Job: the upper half of a crawling toy's hips and legs, to a given styled surface. Datum: floor under the waist axis; y forward, z up.

Neighbours:
- Drive lever: eyes at (±22.5, −32), with 4.6 mm seats, 1.5 mm deep, whose floors lie at z = 27. Screws come up through them.
- Lower half: 1.8 mm holes at (±28, −11.5) in posts that end at z = 25.9.
- Two soft knee pads lying in the lower half: 8.6 mm flanges, tops at z = 5.8, at (±28.2, −26), to be held down.
- Feet: oval necks 7.8 × 10 mm with flanges 9.4 × 11.6 × 1.2 mm, centred at (±26.5, −42, 12.5), axis along y.
- Tail: seated at (0, −29.1, 48.1), axis leaning back 38°. It has a central 2.2 mm screw and two pegs, 2 × 2.3 mm, 3.4 mm to each side.
- Chest: its rounded end reaches back to y = −5 and must stay covered.

Loads: 70 N down on the back, 70 N on the tail. Yearly need: 200,000.

I mould this half in ABS with a 1.5 mm skin, parted along the seam, and hang every support from its roof so that it draws downward.

Two 4.4 mm bosses enter the lever's eyes and locate it before the screws pull up; their pilot holes are 5.5 mm deep. Two pegs at the flanks line up the lower half without more screws. Over each knee a cross of ribs reaches down to z = 5.6, so it squeezes the pad's flange by 0.2 mm.

Half of each foot's groove is cut into the cuff, with 0.1 mm of play, and the lower half closes it. A scalloped waistband runs forward to about y = −0.7, some 4 mm past the end of the chest.

The tail sits in a tapered recess with a 1.4 mm floor for the screw's head. Its three holes are four-sided and follow the tilted axis. The two mould halves can then meet on a diagonal inside them, so no slide is needed.

The part in build123d (millimetres):

```python
"""Upper trousers."""

import math
from build123d import *

WALL = 1.5
RIB = 1.2
DRAFT = 0.6  # degrees, on bosses, wells and ribs
LEAN = 3  # degrees by which the body shells lean in from their seams
LIP_IN, LIP_H = 0.8, 0.8  # locating lip: its distance from the outside, and its height
PLAY = 0.1
SEAM = 0.05  # each shell stops this short of the seam, so that the screw bosses bear
PILOT_D = 1.8
CLEAR_D = 2.4
BOSS_D = 4.4
ARCH = (0, 0, 0.2, 0.5, 0.8, 1, 1)  # where the seams and the five heights stand, across the section
TROUSERS = [
    (0, -39.5, 24.5, 0, 21, 37, 27, 28.5, 25, 15, 4.5, 15.5, 26.5, 30, 26.5, 21),
    (4.5, -39.5, 24, 14.5, 17.5, 37, 26, 28, 24.5, 15, 4.5, 14, 25.5, 30, 27, 20.5),
    (8.5, -39.5, 23, 24.5, 7, 35.5, 24, 26, 24, 15, 6, 11.5, 23.5, 30, 28, 19.5),
    (12, -39.5, 22, 29, -5, 30, 22, 24, 24, 18, 9, 8.5, 19.5, 28.5, 27, 20),
    (15, -39.5, 20.5, 32.5, -12, 21.5, 22.5, 23.5, 25, 21.5, 10.5, 5, 16.5, 24, 23, 19.5),
    (17.5, -39.5, 17.5, 35.5, -18, 15.5, 25, 24, 24, 20.5, 8.5, 4.5, 17, 19, 16, 15.5),
    (19, -40, 14.5, 37, -26.5, 13, 22.5, 21, 19.5, 16.5, 6.5, 5.5, 15, 15.5, 12, 9.5),
    (19.5, -41.5, 13, 35.5, -31, 9, 10.5, 11, 12, 11.5, 5.5, 5.5, 11, 12.5, 10.5, 6),
    (19.5, -43, 12.5, 33.5, -43, 12.5, 5.5, 9, 10.5, 9, 5.5, 5.5, 9, 10.5, 9, 5.5)]
WAIST_Y, WAIST_LOBES = -4.5, 8  # lobes on each shell
WAIST_FRILL = [(0, 0.1, 0.3), (0.9, 0.1, 1), (2, 0, 1.4), (3.1, -0.1, 1), (3.8, -0.4, 0.1)]  # along, out between lobes, out at a lobe
CUFF = [(0, 0.1, 0.2), (0.5, 0.2, 0.5), (1.1, 0.15, 0.55), (1.6, -0.15, 0.25), (2, -0.7, -0.5)]
CUFF_L = CUFF[-1][0]
ANKLE, ANKLE_BEADS = (26.5, -42, 12.5), 9
KNEE_SCREWS, KNEE_Z = (22.5, -32), 24
KNEE = (28.2, -26)
PAD_H = 3.8
PAD_T = 2
PAD_POST, PAD_SQUEEZE = 7, 0.2  # a cross of ribs presses on each flange
WAIST_PEGS, PEG_Z, PEG_D = (28, -11.5), 26, 1.8
FOOT_NECK, FOOT_FLANGE, FOOT_FLANGE_L = (3.9, 5), (4.7, 5.8), 1.2  # half sizes of the root
TAIL_AT = (0, -32.6, 52.6)
TAIL_TILT = 38
TAIL_SEAT = 5.7
TAIL_FLOOR = 1.4  # under the tail screw's head
TAIL_KEYS, TAIL_KEY = 3.4, (2, 2.3)  # two pegs beside the screw take the 0.34 N m of the toy torque test
ROLL_Z = 32
BAR_T = 3


def tan(degrees):
    return math.tan(math.radians(degrees))


def pair(x, *rest):
    return [(-x, *rest), (x, *rest)]


def post(at, z0, z1, d):
    """A boss, pin or hole along z: d across at z0, and widening with the draft toward z1."""
    return Solid.make_cone(d / 2, d / 2 + abs(z1 - z0) * tan(DRAFT), abs(z1 - z0), Plane((at[0], at[1], z0), z_dir=(0, 0, z1 - z0)))


def block(x0, x1, y0, y1, z0, z1):
    return Solid.make_box(abs(x1 - x0), abs(y1 - y0), abs(z1 - z0), Plane((min(x0, x1), min(y0, y1), min(z0, z1))))


def prism(face, z0, z1):
    return Solid.extrude(face.moved(Pos(0, 0, z0)), (0, 0, z1 - z0))


def drafted(face, z0, z1, angle=DRAFT):
    """The face at z0, extruded to z1 and narrowing with the draft."""
    return Solid.extrude_taper(face.moved(Pos(0, 0, z0)), (0, 0, z1 - z0), angle)


def rib(x0, x1, y0, y1, z0, z1):
    """A rib or slot of this size at z0, which narrows toward z1."""
    return drafted(Face.make_rect(abs(x1 - x0), abs(y1 - y0), Plane(((x0 + x1) / 2, (y0 + y1) / 2, 0))), z0, z1)


def lead_in(at, z, way, d, size=0.3):
    """The chamfer at the mouth of a hole that runs from z along way."""
    return Solid.make_cone(d / 2 + 2 * size, d / 2 - size, 3 * size, Plane((at[0], at[1], z - way * size), z_dir=(0, 0, way)))


def pilot(at, mouth, floor):
    """The cored hole for a tapping screw."""
    return post(at, floor, mouth, PILOT_D - 2 * abs(floor - mouth) * tan(DRAFT)).fuse(lead_in(at, mouth, math.copysign(1, floor - mouth), PILOT_D))


def blend(rows, s):
    """The row at s on the smooth curve that the rows pull along; s = 0 is the first row."""
    ends = [[2 * a - b for a, b in zip(rows[0], rows[1])], *rows, [2 * a - b for a, b in zip(rows[-1], rows[-2])]]
    i = max(min(int(s), len(rows) - 2), 0)
    t = s - i
    weights = ((1 - t) ** 3, 3 * t ** 3 - 6 * t * t + 4, -3 * t ** 3 + 3 * t * t + 3 * t + 1, t ** 3)
    return [sum(w * row[k] for w, row in zip(weights, ends[i:i + 4])) / 6 for k in range(len(rows[0]))]


def arch(row, side):
    """The arch of a section above (side 1) or below (-1) its seams."""
    a, b = Vector(*row[:3]), Vector(*row[3:6])
    heights = [0, *(row[6:11] if side > 0 else row[11:]), 0]
    span = math.hypot((b - a).X, (b - a).Y)
    across = [ARCH[0], heights[1] * tan(LEAN) / span, *ARCH[2:5], 1 - heights[5] * tan(LEAN) / span, ARCH[6]]
    return Edge.make_bezier(*[a + (b - a) * u + Vector(0, 0, side * (h + SEAM)) for u, h in zip(across, heights)])


def sections(rows, side):
    """From cuff to cuff: each arch, and along it the points with the step that leads 1 mm into the wall."""
    rows = [(-r[0], r[1], r[2], -r[3], *r[4:]) for r in rows[:0:-1]] + rows
    for s in [k / 3 for k in range(3 * len(rows) - 2)]:
        curve, next_curve = (arch(blend(rows, s + ds), side) for ds in (0, 0.01))
        level = curve @ 1 - curve @ 0
        level = Vector(level.X, level.Y, 0).normalized()
        marks = []
        for t in (0, 0.12, 0.2, 0.3, 0.4, 0.5, 0.6, 0.7, 0.8, 0.88, 1):
            point, along = curve.position_at(t), curve.tangent_at(t)
            inward = level * (1 - 2 * t) if t in (0, 1) else (level * along.Z - Vector(0, 0, along.dot(level))) * side
            normal = along.cross(next_curve.position_at(t) - point).normalized()
            square = normal.dot(inward)  # where the section meets the wall at a slant, the step leaves its plane
            aside = normal * math.copysign(max(1 - abs(square) / 0.6, 0), square) * (0 < t < 1 and 0 < s < len(rows) - 1)
            marks.append((point, inward / max(abs(square), 0.6 if 0 < t < 1 else 0.5) + aside))
        yield curve, marks


def inner_arch(marks, inset, first, last):
    return Edge.make_spline([first, *(p + step * inset for p, step in marks[1:-1]), last], parameters=[0, 0.12, 0.2, 0.3, 0.4, 0.5, 0.6, 0.7, 0.8, 0.88, 1])


def lines(*points):
    return [Edge.make_line(p, q) for p, q in zip(points, points[1:])]


def shell(rows, side):
    """A half shell: the upper one has a lip, the lower one a rebate."""
    wires, down = [], Vector(0, 0, -1)
    for curve, marks in sections(rows, side):
        rims = []
        for (p, step), t in ((marks[0], 0), (marks[-1], 1)):
            if side > 0:
                rims.append([p, p + step * LIP_IN, p + step * (LIP_IN + 0.05) + down * LIP_H, p + step * WALL + down * LIP_H, p + step * WALL])
            else:
                tuck = (curve.position_at(abs(t - LIP_H / curve.length)) - p).dot(step.normalized()) / step.length
                rims.append([p, p + step * (LIP_IN - PLAY), p + step * (LIP_IN - 0.05) + down * (LIP_H + PLAY), p + step * (WALL + tuck) + down * (LIP_H + PLAY)])
        wires.append(Wire([curve, *lines(*rims[1]), inner_arch(marks, WALL, rims[0][-1], rims[1][-1]), *lines(*rims[0][::-1])]))
    return Solid.make_loft(wires)


def room(rows, side, inset=WALL / 2):
    """All that lies inside a half shell's skin by inset, and on past its seams: bosses are trimmed to it."""
    wires, past = [], Vector(0, 0, -15 * side)
    for _, marks in sections(rows, side):
        a, b = (p + step * inset for p, step in (marks[0], marks[-1]))
        wires.append(Wire([inner_arch(marks, inset, a, b), *lines(b, b + past, a + past, a)]))
    return Solid.make_loft(wires)


def past(plane, size):
    """A block that stands on the plane."""
    return Solid.make_box(size, size, size, Plane(plane.from_local_coords((-size / 2, -size / 2, 0)), plane.x_dir, plane.z_dir))


def frill(body, plane, lobes, profile, inset, lean=0):
    """A scalloped band that grows from the outer edge in which a shell ends on that plane. A lobe is centred on each seam,
    and the band's free end leans by lean degrees."""
    ends = [f for f in body.faces().filter_by(GeomType.PLANE) if abs(plane.to_local_coords(f.center()).Z) < 1e-3]
    end = min(ends, key=lambda f: (f.center() - plane.origin).length)
    edge = max(end.edges(), key=lambda e: e.length)
    chord = (edge @ 1 - edge @ 0).normalized()
    turn = math.copysign(1, edge.tangent_at(0.5).cross(plane.z_dir).dot(edge @ 0.5 - plane.origin))

    def at(t, out, along):
        way = chord * (2 * t - 1) if t in (0, 1) else edge.tangent_at(t).cross(plane.z_dir) * turn
        point = edge @ t + way * out
        return point + plane.z_dir * along * (1 - (point - edge @ 0).Z * tan(lean) / profile[-1][0])

    wires = []
    for along, valley, crest in profile:
        arcs = []
        for k in range(lobes + 1):
            lo, hi = max(k - 0.5, 0), min(k + 0.5, lobes)
            arcs.append(Edge.make_three_point_arc(*[at(u / lobes, crest - (crest - valley) * 4 * (u - k) ** 2, along) for u in (lo, (lo + hi) / 2, hi)]))
        bore = Edge.make_spline([at(k / 10, -inset, along) for k in range(11)])
        wires.append(Wire([*arcs, Edge.make_line(arcs[-1] @ 1, bore @ 1), bore, Edge.make_line(bore @ 0, arcs[0] @ 0)]))
    return Solid.make_loft(wires)


def ankle_plane(foot):
    return Plane((foot * ANKLE[0], *ANKLE[1:]), (1, 0, 0), (0, -1, 0))


WAIST_PLANE = Plane((0, WAIST_Y, ROLL_Z), (1, 0, 0), (0, 1, 0))
TAIL_PLANE = Plane(TAIL_AT, (1, 0, 0), Vector(0, 0, 1).rotate(Axis.X, TAIL_TILT))


def trouser_half(side):
    """Shell with its waistband and cuffs."""
    body = shell(TROUSERS, side).cut(past(WAIST_PLANE, 100), past(Plane((0, ANKLE[1], ANKLE[2]), z_dir=(0, -1, 0)), 100))
    cuffs = [frill(body, ankle_plane(foot), ANKLE_BEADS, CUFF, 4, side * DRAFT) for foot in (-1, 1)]
    body = body.fuse(frill(body, WAIST_PLANE, WAIST_LOBES, WAIST_FRILL, WALL - 0.15, side * DRAFT), *cuffs)
    for (wide, high), z0, z1 in ((FOOT_NECK, -1, CUFF_L + 1), (FOOT_FLANGE, -FOOT_FLANGE_L - 2 * PLAY, PLAY)):  # seats for the feet
        seat = Rot(-side * DRAFT, 0, 0) * prism(Face(Wire(Edge.make_ellipse(wide + PLAY, high + PLAY))), z0, z1)
        body = body.cut(*[seat.moved(ankle_plane(foot).location) for foot in (-1, 1)])
    return body


def tail_hole(x, wide):
    """A square hole along the tail's axis, which a straight pull can form."""
    return block(x - wide / 2, x + wide / 2, -CLEAR_D / 2, CLEAR_D / 2, -TAIL_SEAT - TAIL_FLOOR - 1, 2 - TAIL_SEAT).moved(TAIL_PLANE.location)


def pad_post(at):
    x, y = at
    top, grown = 45, 0.35
    half, thick = PAD_POST / 2 + grown, RIB / 2 + grown
    ribs = [rib(x - a, x + a, y - b, y + b, top, PAD_H + PAD_T - PAD_SQUEEZE) for a, b in ((half, thick), (thick, half))]
    return ribs[0].fuse(ribs[1])


with BuildPart() as trousers:
    add(trouser_half(1))
    pad = Solid.make_cone(5.4, 4.6 - TAIL_FLOOR, TAIL_FLOOR + 0.8, Plane(TAIL_PLANE.from_local_coords((0, 0, -TAIL_SEAT + 0.8)), z_dir=-TAIL_PLANE.z_dir))
    bosses = [*[post(at, KNEE_Z + BAR_T, 50, BOSS_D) for at in pair(*KNEE_SCREWS)], *[post(at, PEG_Z, 50, 3.4) for at in pair(*WAIST_PEGS)]]
    add(Compound([pad, *bosses, *[pad_post(at) for at in pair(*KNEE)]]) & room(TROUSERS, 1))
    add([post(at, PEG_Z - 2.5, PEG_Z + 1, PEG_D - 0.05) for at in pair(*WAIST_PEGS)])
    add([pilot(at, KNEE_Z + BAR_T, KNEE_Z + BAR_T + 5.5) for at in pair(*KNEE_SCREWS)], mode=Mode.SUBTRACT)
    add(Solid.make_cone(3.8, 5.8, 2, TAIL_PLANE.offset(-TAIL_SEAT)), mode=Mode.SUBTRACT)  # the tail's seat
    add([tail_hole(0, CLEAR_D), *[tail_hole(x, TAIL_KEY[0] + 2 * PLAY) for x in (-TAIL_KEYS, TAIL_KEYS)]], mode=Mode.SUBTRACT)

result = trousers.part
```
